Each robot carries two battery packs, and each pack needs a tray that locates it on the floor plate: 40 trays a year.

Take the middle of the pack's footprint as datum. The pack is 58 mm wide, 156 mm long and 79.5 mm high, with all its edges rounded to a radius of 3 mm, and weighs 1.38 kg. It drops in from above and must come out again by hand. A separate lid presses it down, so your part only stops it from sliding. The robot brakes and accelerates at about 5 m/s² and shakes at floor joints.

The floor plate has a window of 44 x 130 mm under the pack, which the tray must close. Two M5 threads stand up from the plate on the long centre line, 85 mm either side of the middle. Hexagonal posts, 10 mm across flats, screw down on them and carry the lid; the tray may be clamped under these posts.

The sliding load is small, 1.38 × 5 = 7 N, so thin sheet is enough: 2 mm 5052, which folds well, laser-cut and bent in one piece.

The floor is closed and covers the window. Two long sides and four end stops, all 24 mm high, stand round the pack with 0.5 mm of play on each side, so it drops in and lifts out by hand.

Each end has two stops, 10 mm wide, with a flat tab between them. The tab is 24 mm wide and runs out to 94 mm from the middle, with a 5.5 mm hole at 85 mm. The post clamps it to the floor plate, so the tray needs no screws of its own.

The long sides stop 6 mm short of the line of the end stops. That keeps the bends apart at the corners, so each flap folds freely.

The part in CadQuery (millimetres):

```python
"""Battery tray."""

import cadquery as cq

CLEAR = {3: 3.4, 4: 4.5, 5: 5.5}
THIN = 2
PACK = (58, 156, 79.5)
PACK_POST, PACK_PLAY = 85, 0.5
TRAY_H, TRAY_TAB_W, TRAY_TAB_L = 24, 24, 188
TRAY_SIDE, TRAY_END = PACK[0] / 2 + PACK_PLAY + THIN / 2, PACK[1] / 2 + PACK_PLAY + THIN / 2
TRAY_STOP_FROM, TRAY_STOP_TO, TRAY_RELIEF = 15, 25, 6


def channel(plane, half):
    """The section of a folded channel, half its width to the middle of the sheet."""
    outer, inner = half + THIN / 2, half - THIN / 2
    r_out, r_in = 2 * THIN, THIN
    return (
        plane.moveTo(-outer, TRAY_H)
        .lineTo(-outer, r_out)
        .tangentArcPoint((r_out, -r_out))
        .lineTo(outer - r_out, 0)
        .tangentArcPoint((r_out, r_out))
        .lineTo(outer, TRAY_H)
        .lineTo(inner, TRAY_H)
        .lineTo(inner, THIN + r_in)
        .tangentArcPoint((-r_in, -r_in))
        .lineTo(-inner + r_in, THIN)
        .tangentArcPoint((-r_in, r_in))
        .lineTo(-inner, TRAY_H)
        .close()
    )


tray = channel(cq.Workplane("XZ"), TRAY_SIDE).extrude(TRAY_END - TRAY_RELIEF, both=True)
for x in (-TRAY_STOP_TO, TRAY_STOP_FROM):  # end stops
    stop = channel(cq.Workplane("YZ").workplane(offset=x), TRAY_END)
    tray = tray.union(stop.extrude(TRAY_STOP_TO - TRAY_STOP_FROM))

tab = (
    cq.Workplane("XY")
    .box(TRAY_TAB_W, TRAY_TAB_L, THIN, centered=(True, True, False))
    .edges("|Z")
    .fillet(4)
    .faces(">Z")
    .workplane(origin=(0, 0, THIN))
    .pushPoints([(0, -PACK_POST), (0, PACK_POST)])
    .hole(CLEAR[5])
)

result = tray.union(tab)
```
